Left half of the gearbox under a one-wheeled toy. Datum: wheel axis and middle plane; x forward, z up, y left.

- Right half: meets you at y 0, with 8 mm posts at (x ±16.5, z 17) and 5.3 mm spigots 1.5 long.
- Keys there: 2.8 mm shank, 4.6 by 1.4 mm bar, in along x, turned 90° clockwise to bear at y 5.8.
- Axle: 2 mm, to y 7.8. Gear pin: 1.5 mm at z 23, to y 6.8. You steady their free ends.
- Wheel: 30 mm across, flange to y 3, hub to y 4.5. The gear on the pin ends there too; leave both 0.25 mm of play.
- Deck above: underside at z 28.2, 5.2 mm bosses at x ±23 ending at z 26. 2.2 mm screws from below, heads at z 24.6, hold feet shared by both halves.

The axle's end sees 2 N; the wheel must reach cords and rims. 100,000 a year.

A flat cheek, 1.5 mm thick with its inner face at y 5, clears the wheel's flange by 2 mm. It narrows downward to a 4.1 mm radius round the axle, so nearly 11 mm of wheel stands free below it for cords and rims.

A hollow rib runs up the outside from the axle to the deck and stiffens the narrow part. Bosses inside stop at y 4.75 and give hub and gear their play. The blind seats are 0.05 mm over the pins, with 0.5 mm funnels, because both pins must find their holes before the spigots can guide the halves. The axle enters first, 1 mm ahead of the gear pin.

End walls, key posts and half feet reach to the middle plane. The posts have spigot seats and a 2.8 mm ledge with ramps for the keys' bars. The feet close round the deck's bosses, which locate the box.

It is moulded in ABS and parted at the cheek's inner face. Both pin seats are in the core, so their spacing doesn't depend on how the mould closes.

The model, in FreeCAD:

```python
"""Left shell. x is forward and y is up, from an origin 28 below the wheel's axis; z points right from the middle plane, so this half lies at negative z."""

import FreeCAD as App
import Part
from FreeCAD import Vector
from math import acos, atan2, cos, degrees, dist, radians, sin, tan

WALL = 1.2
DRAFT = 1
PLAY = 0.1
LEAD_IN = 0.3
STAND_H = 54
LOWER_Z, LOWER_TOP = STAND_H, 57.4
LOWER_UNDER = LOWER_TOP - WALL
POST_D = 8
SPIGOT_H = 1.5
LEDGE = 2.8
SCREW_X = 23
SCREW_BOSS_D = 5.2
COLLAR_D = 5.5
SHANK_D = 2.8
BAR_L = 4.6
BAR_W = 1.4
KEYHOLE_PLAY = 0.25
RAMP, RAMP_SINK, RAMP_D = tan(radians(10)), 1, 5.1
SHOULDER_D = 5.4
CROWN_END = -4.5
LEFT_PLAY = 0.25
CROWN_PIN_D = 1.5
CROWN_PIN_AT = -6.8
AXLE_D = 2
AXLE_AT = -7.8
WHEEL_Z = 28
CROWN_Z = 51
WHEEL_LEFT = -4.5
FORK_LEFT = 5
FORK_T = 1.5
FORK_TIP_R, FORK_SHOULDER, BOX_X = 4.1, (15, 40.5), 17.5
LOCK_X, LOCK_Z, LOCK_LEFT = 16.5, 45, 6.8
BOSS_D, AXLE_BOSS, FORK_RIB = 4.4, 9.2, 8.2
DOWEL_PLAY, FUNNEL = 0.05, 0.5  # of the dowels' seats in the left shell
FOOT_W, FOOT_T, SCREW_HOLE = 7.8, 1.4, 2.4
SHELL_TOP = LOWER_UNDER - 0.1
FOOT_Z = LOWER_Z - FOOT_T


def polar(radius, angle, centre=(0, 0)):
    return centre[0] + radius * cos(radians(angle)), centre[1] + radius * sin(radians(angle))


def bearing(a, b):
    return degrees(atan2(b[1] - a[1], b[0] - a[0]))


WHEEL_AT, CROWN_AT = (0, WHEEL_Z), (0, CROWN_Z)


def boss(places, d, start, end, draft=DRAFT):
    """Round bosses or cored holes along z, d across at start and drafted toward end."""
    height = abs(end - start)
    far = d / 2 - height * tan(radians(draft))
    along = Vector(0, 0, 1 if end > start else -1)
    if draft:
        return [Part.makeCone(d / 2, far, height, Vector(x, y, start), along) for x, y in places]
    return [Part.makeCylinder(d / 2, height, Vector(x, y, start), along) for x, y in places]


def seat(places, d, mouth, floor, lead=LEAD_IN):
    """Straight holes along z, with a lead-in at the mouth."""
    holes = boss(places, d, mouth, floor, draft=0)
    return holes + boss(places, d + 2 * lead, mouth, mouth + (lead if floor > mouth else -lead), draft=45)


def block(places, length, width, start, end, draft=DRAFT):
    """Rectangular ribs or pockets along z, of that size at start and drafted toward end."""
    height = abs(end - start)
    inset = height * tan(radians(draft))
    x, z = length / 2, width / 2
    # A wedge narrows along its own y
    wedge = Part.makeWedge(-x, 0, -z, inset - z, inset - x, x, height, z, z - inset, x - inset)
    wedge.rotate(Vector(0, 0, 0), Vector(1, 0, 0), 90 if end > start else -90)
    return [wedge.translated(Vector(px, py, start)) for px, py in places]


def keyhole(places, start, end):
    """The hole that lets a key's shank and cross bar through; the bar passes along x."""
    shank = boss(places, SHANK_D + KEYHOLE_PLAY, start, end, draft=0)
    return shank + block(places, BAR_L + KEYHOLE_PLAY, BAR_W + KEYHOLE_PLAY, start, end, draft=0)


def ramps(places, face):
    """Two tracks sunk in the underside of a keyhole's ledge. Turned clockwise, the cross bar climbs a ramp, comes onto a land and meets a wall at the quarter turn."""
    r, land = RAMP_D / 2, BAR_W / 2
    wall = land + PLAY / 2
    profile = [(-r, 0), (wall, 0), (wall, RAMP_SINK), (-land, RAMP_SINK), (-r, RAMP_SINK + (r - land) * RAMP), (-r, 0)]
    half = Part.Face(Part.makePolygon([Vector(x, 0, z) for x, z in profile])).extrude(Vector(0, r, 0))
    half = half.common(Part.makeCylinder(r - 0.01, LEDGE))
    return [
        half.rotated(Vector(0, 0, 0), Vector(0, 0, 1), turn).translated(Vector(x, y, face))
        for x, y in places
        for turn in (0, 180)
    ]


def spigot_seat(places, mouth, floor):
    """A straight seat for a spigot, and the drafted bore behind it."""
    step = mouth + (SPIGOT_H if floor > mouth else -SPIGOT_H)
    return seat(places, COLLAR_D, mouth, step) + boss(places, COLLAR_D, step, floor)


SCREWS = [(SCREW_X, 0), (-SCREW_X, 0)]
LOCKS = [(LOCK_X, LOCK_Z), (-LOCK_X, LOCK_Z)]


def fork(inside, lock_end):
    """What both shells share: the cheek whose inner face is at z = inside, its end walls, key bosses and feet."""
    outside = inside + (FORK_T if inside > 0 else -FORK_T)
    sole = FOOT_Z - 0.2
    touch = bearing(WHEEL_AT, FORK_SHOULDER) - degrees(acos(FORK_TIP_R / dist(WHEEL_AT, FORK_SHOULDER)))
    edge = [polar(FORK_TIP_R, touch, WHEEL_AT), FORK_SHOULDER, (BOX_X, LOCK_Z), (BOX_X, sole), (SCREW_X + FOOT_W / 2, sole), (SCREW_X + FOOT_W / 2, SHELL_TOP)]
    points = [Vector(x, z, inside) for x, z in edge + [(-x, z) for x, z in edge[::-1]]]
    sides = Part.makePolygon(points)
    tip = Part.Arc(points[-1], Vector(0, WHEEL_Z - FORK_TIP_R, inside), points[0]).toShape()
    cheek = Part.Face(Part.Wire(sides.Edges + [tip])).extrude(Vector(0, 0, outside - inside))
    parts = block([(side * (BOX_X - FORK_T / 2), (LOCK_Z + SHELL_TOP) / 2) for side in (1, -1)], FORK_T, SHELL_TOP - LOCK_Z, inside, 0)
    parts += boss(LOCKS, POST_D, inside, 0)
    parts += boss(LOCKS, POST_D, inside, lock_end)
    # Feet; the halves of both shells close round the deck's bosses
    reach = SCREW_X + FOOT_W / 2 - BOX_X + FORK_T / 2
    parts += block([(side * (SCREW_X + FOOT_W / 2 - reach / 2), (sole + SHELL_TOP) / 2) for side in (1, -1)], reach, SHELL_TOP - sole, inside, 0)
    holes = []
    for x, _ in SCREWS:
        up = Vector(0, 1, 0)
        holes.append(Part.makeCylinder((SCREW_BOSS_D + PLAY) / 2, 2 * WALL, Vector(x, LOWER_Z, 0), up))
        holes.append(Part.makeCylinder(SCREW_HOLE / 2, FOOT_T, Vector(x, FOOT_Z, 0), up))
        holes.append(Part.makeCylinder(SCREW_HOLE, 1, Vector(x, FOOT_Z - 1, 0), up))
    return cheek.fuse(parts).removeSplitter().cut(holes)


outside = -FORK_LEFT - FORK_T
shell = fork(-FORK_LEFT, -LOCK_LEFT)
# Hollow rib from the axle's boss up to the deck
shell = shell.fuse(
    block([(0, (WHEEL_Z + LOWER_Z) / 2)], BOSS_D + 1, LOWER_Z - WHEEL_Z, outside, -FORK_RIB)
    + boss([WHEEL_AT], BOSS_D + 1.4, outside, -FORK_RIB)
).removeSplitter()
shell = shell.cut(block([(0, (WHEEL_Z + CROWN_Z) / 2)], BOSS_D + 1 - 2 * WALL, CROWN_Z - WHEEL_Z - 1.5 * BOSS_D, -FORK_LEFT, WALL - FORK_RIB))
shell = shell.fuse(
    boss([WHEEL_AT], BOSS_D, -FORK_RIB, -AXLE_BOSS)
    + boss([WHEEL_AT], BOSS_D, -FORK_LEFT, WHEEL_LEFT - LEFT_PLAY)
).removeSplitter()
shell = shell.cut(seat([WHEEL_AT], AXLE_D + DOWEL_PLAY, WHEEL_LEFT - LEFT_PLAY, AXLE_AT - 0.4, lead=FUNNEL))
# Boss of the crown gear's pin
shell = shell.fuse(boss([CROWN_AT], SHOULDER_D, -FORK_LEFT, CROWN_END - LEFT_PLAY)).removeSplitter()
shell = shell.cut(seat([CROWN_AT], CROWN_PIN_D + DOWEL_PLAY, CROWN_END - LEFT_PLAY, CROWN_PIN_AT - 0.4, lead=FUNNEL))
shell = shell.cut(spigot_seat(LOCKS, 0, LEDGE - LOCK_LEFT))
shell = shell.cut(keyhole(LOCKS, -LOCK_LEFT, LEDGE - LOCK_LEFT))
shell = shell.cut(ramps(LOCKS, -LOCK_LEFT))

result = shell.removeSplitter()
Part.show(result)
```
